Under a drone's 3 mm hub plate, this part leads a leg's landing load into two arm clamps above the plate. Distances run outward from the aircraft's centre, along the arm. The leg's fitting has a 32 mm head centred at 77 mm, with M4 screws at 71 mm (6 mm to either side) and 80 mm (9.5 mm to either side), and a sensor cable passes up through its middle. The clamps take M4 screws at 89 and 125 mm, 18 mm to either side, and these heads must not stand proud. A landing puts 870 N upward on the skid, 178 mm out. Battery packs fill the space beyond 19.5 mm to either side, as far out as 80 mm. Outdoor use; four a year.

The skid lies outboard of both clamps, so they work as a couple: 870 × 89 / 36 = 2,150 N of push at the outer one and 1,280 N of pull at the inner. The part between them is a beam in bending.

I make it a flat 6 mm plate, laser cut, drilled and countersunk, then anodised. The inner end is a 34 mm round that passes between the battery packs. From 83 mm outward, past the packs' ends, it widens to 48 mm to take the clamp screws.

A window of 20 by 22 mm saves about 7 g and sets the weakest section. At 99 mm out, 27 mm of width carries 2,150 N × 26 mm = 56 N m, which is about 345 MPa. 6061-T6 would yield at about 275 MPa, so the material is 7075-T6, at about 500 MPa. A 6.6 mm hole leaves room for the cable and its bush.

The part in build123d (millimetres):

```python
"""Leg brace."""

import functools
from math import cos, radians, sin
from build123d import *

M4_CLEAR = 4.5
M4_SINK = 8.96
M6_CLEAR = 6.6
ARM_Z = 308
PLATE_T, HUB_GAP = 3, 46
DECK_Z = ARM_Z - HUB_GAP / 2
BELLY_Z = DECK_Z - PLATE_T
CLAMP_PITCH = 36
CLAMP_RS = (89, 125)
LEG_LEAN = 21
SKID_X = 178
TEE_RING_D = 26
SKID_Z = TEE_RING_D / 2
BRACE_T, BRACE_HUB_D, BRACE_MARGIN, BRACE_CORNER = 6, 34, 6, 4  # leads a landing's moment into both root clamps of the arm above
BRACE_WINDOW_L, BRACE_WINDOW_W = 20, 22
LEG_SPAN = (BELLY_Z - BRACE_T - SKID_Z) / cos(radians(LEG_LEAN))
LEG_TOP_X = SKID_X - LEG_SPAN * sin(radians(LEG_LEAN))
SOCKET_SCREWS = ((-6, 6), (-6, -6), (3, 9.5), (3, -9.5))
BOTH = (1, -1)
ROOT_SCREWS = [(r, s * CLAMP_PITCH / 2) for r in CLAMP_RS for s in BOTH]
LEG_LEADS = [(s * LEG_TOP_X, 0) for s in BOTH]


@functools.cache
def leg_brace_outline():
    """Drawn where it lies under the hub plate, with the aircraft's centre as its origin."""
    with BuildSketch() as outline:
        with Locations((sum(CLAMP_RS) / 2, 0)):
            Rectangle(CLAMP_RS[1] - CLAMP_RS[0] + 2 * BRACE_MARGIN, CLAMP_PITCH + 2 * BRACE_MARGIN)
        with Locations((LEG_TOP_X, 0)):
            Circle(BRACE_HUB_D / 2)
        fillet(outline.vertices().filter_by(lambda v: abs(v.Y) > 1), BRACE_CORNER - 1)
        with Locations((sum(CLAMP_RS) / 2, 0)):
            RectangleRounded(BRACE_WINDOW_L, BRACE_WINDOW_W, BRACE_CORNER, mode=Mode.SUBTRACT)
    return outline.sketch


BRACE_HOLES = [(LEG_TOP_X + x, y) for x, y in SOCKET_SCREWS]

with BuildPart() as brace:
    extrude(leg_brace_outline(), BRACE_T)
    with Locations(*BRACE_HOLES):
        Hole(M4_CLEAR / 2)
    with Locations(LEG_LEADS[0]):
        Hole(M6_CLEAR / 2)
    with Locations(*[Pos(p) * Plane.XY.reverse().location for p in ROOT_SCREWS]):
        CounterSinkHole(M4_CLEAR / 2, M4_SINK / 2, counter_sink_angle=90)

result = brace.part
```
